The front of a round robot vacuum cleaner carries a band in a contrasting colour, which also meets the furniture, with 1.1 kg at 0.17 m/s. 30,000 a year.

Datum: the body's axis and the floor, front toward -y, in mm.

- The shell, of radius 130, has a recess for it over 124° of the front: a wall of radius 127.6 from z 19.5 up, and a ledge 1.8 deep that runs in over the sloping shoulder to radius 123, at z 48.
- The wall has four openings, z 28.3 to 34.5, each 2.2 wide outward from x ±35 and ±92. Beside each, toward the middle, a block ends in a rear face at y -113.0 (inner pair) or -74.2 (outer pair).
- A decorative strip, 1.2 thick, 120° long and 16.4 high with elliptic ends, is bonded on flush, centred at z 31.4.
- It goes on from the front, with no visible fastening.

With four openings that all face forward, the band can go on in one push, so its snap tabs must all point straight back rather than radially. That is also the direction in which the mould opens, and no slides are needed.

It is ABS, about 2.7 mm thick (1.4 to 1.6 mm behind the strip), and stands half a millimetre proud of the shell, so that it takes the scuffs. Its top edge turns in over the shoulder and hides the joint.

Each tab is 1.3 mm thick and 6 mm wide, with a barb of 0.6 mm that grips the block's rear face. The shorter tabs have about 10 mm free: 1.5 x 1.3 x 0.6 / 10² is 1.2 % strain, once at assembly.

The barbs face away from the mould's opening, so a window through the band lets steel reach each of them. I put the windows inside the strip's recess, where the bonded strip covers them.

CAD program (CadQuery, mm):

```python
"""Front band."""

from math import cos, radians, sin, sqrt, tan
import cadquery as cq


def polar(r, angle):
    """A place at that angle from the front (-y) toward +x."""
    return r * sin(radians(angle)), -r * cos(radians(angle))


BARB_L = 2.4
BODY_R, HEIGHT = 130, 60
RIM_R = 129.6
RIM_Z = 46
RING_R, RING_Z = 106.3, 53.7
BAND_ARC, BAND_R, BAND_LOW, BAND_EDGE_R, BAND_SEAT_R, BAND_CORNER = 124, 130.5, 19.5, 123, 127.6, 3.5
STRIP_ARC, STRIP_LOW, STRIP_HIGH, STRIP_NOSE, STRIP = 120, 23.2, 39.6, 13, 1.2
STRIP_Z = (STRIP_LOW + STRIP_HIGH) / 2
TAB_XS, TAB, TAB_W, TAB_REACH_R, TAB_BARB = (35, 92), 1.3, 6, 118, 0.5


def rounded(corners):
    """A polygon of (x, y) or (x, y, fillet) corners."""
    points = [p[:2] for p in corners]
    sketch = cq.Sketch().polygon(points + points[:1])
    for x, y, radius in (p for p in corners if len(p) == 3):
        sketch = sketch.reset().vertices(cq.selectors.NearestToPointSelector((x, y, 0))).fillet(radius)
    return sketch.reset()


def turned(profile, arc, mid):
    """Revolves (r, z) or (r, z, fillet) corners about the upright axis; the arc lies evenly about the bearing mid."""
    return (
        cq.Workplane("XZ")
        .placeSketch(rounded(profile))
        .revolve(arc, (0, 0, 0), (0, 1, 0))
        .rotate((0, 0, 0), (0, 0, 1), mid - arc / 2)
    )


def lean(length, draft):
    return abs(length) * tan(radians(draft))


def shoulder_z(r, drop=0):
    return RING_Z + (RIM_Z - RING_Z) * (r - RING_R) / (RIM_R - RING_R) - drop


def front_arc(profile, arc, nose, corner=0):
    """A section swept round the front. nose draws what is cut off at each end, in the wall's plane and 0 at the end; corner rounds the band's top edge in plan."""
    along = (*polar(1, arc / 2 + 90), 0)
    end = cq.Plane(origin=(*polar(BODY_R + 4, arc / 2), 0), xDir=along, normal=(*polar(1, arc / 2), 0))
    offcut = cq.Workplane(end).placeSketch(nose).extrude(-16)
    if corner:
        plan = cq.Plane(origin=(*polar(BAND_EDGE_R + BAND_CORNER, arc / 2), 0), xDir=along, normal=(0, 0, 1))
        outline = (
            cq.Sketch()
            .push([((2.1 - BAND_CORNER) / 2, BAND_CORNER)])
            .rect(1.9 + BAND_CORNER, 2 * BAND_CORNER)
            .reset()
            .push([(0.1 - BAND_CORNER, 0)])
            .circle(corner, mode="s")
            .reset()
        )
        offcut = offcut.union(cq.Workplane(plan).placeSketch(outline).extrude(HEIGHT))
    return turned(profile, arc + 4, -90).cut(offcut.mirror("YZ", union=True))


def band_nose():
    return rounded([(-16, BAND_LOW - 1), (-0.3, BAND_LOW - 0.1, 4), (0.4, HEIGHT + 1),
                    (10, HEIGHT + 1), (10, 0), (-16, 0)])


def strip_nose(grow=0):
    return (
        cq.Sketch()
        .push([((10 - STRIP_NOSE) / 2, HEIGHT / 2)])
        .rect(10 + STRIP_NOSE, HEIGHT)
        .reset()
        .push([(-STRIP_NOSE, STRIP_Z)])
        .ellipse(STRIP_NOSE + grow, STRIP_HIGH - STRIP_Z + grow + 0.05, mode="s")
        .reset()
    )


def tab_y(x, r=TAB_REACH_R):
    return -sqrt(r**2 - x**2)


def blades(x0, x1, height, root, tip):
    """A drafted blade along y on each side, at the strip's height."""
    narrowing = 2 * lean(tip - root, 0.8)
    return (
        cq.Workplane("XZ", origin=((x0 + x1) / 2, root, STRIP_Z))
        .rect(x1 - x0, height)
        .workplane(offset=root - tip)
        .rect(x1 - x0 - narrowing, height - narrowing)
        .loft(ruled=True)
        .mirror("YZ", union=True)
    )


def tab_windows(x):
    root, catch = tab_y(x - 3, BAND_R + 1), tab_y(x) - 0.15
    return blades(x - 2.4, x + lean(catch - root, 0.8), TAB_W + 0.6, root, catch)


def strip_section(grow=0):
    r = BAND_R - STRIP
    return [(r, STRIP_LOW - grow), (BAND_R + 10 * grow, STRIP_LOW - 1.3 * grow), (BAND_R + 10 * grow, STRIP_HIGH + 1.3 * grow), (r, STRIP_HIGH + grow)]


seat = BAND_SEAT_R + 0.05
band = front_arc([(seat + 0.3, BAND_LOW), (BAND_R, BAND_LOW + 0.03, 0.7), (BAND_R, shoulder_z(BAND_R, -0.3), 3),
                  (BAND_EDGE_R, shoulder_z(BAND_EDGE_R, -0.2), 0.4),
                  (BAND_EDGE_R, shoulder_z(BAND_EDGE_R, 1.75)), (seat, shoulder_z(seat, 1.75))], BAND_ARC, band_nose(), corner=BAND_CORNER)
# Four snap tabs, each with a window for its barb behind the strip
for x in TAB_XS:
    root, tip = tab_y(x + TAB, BAND_SEAT_R + 0.9), tab_y(x) + BARB_L
    band = band.union(blades(x - TAB_BARB - 0.3, x + TAB + 0.2, TAB_W, root, tip))
    bevel = (
        cq.Workplane("XY", origin=(0, 0, STRIP_Z))
        .polyline([(x - TAB_BARB - 1, tip - 2.3), (x + 0.3, tip + 0.01), (x - TAB_BARB - 1, tip + 0.01)])
        .close()
        .extrude(TAB_W, both=True)
        .mirror("YZ", union=True)
    )
    band = band.cut(bevel).cut(tab_windows(x))
band = band.cut(front_arc(strip_section(0.1), STRIP_ARC, strip_nose(0.1)))

result = band
```
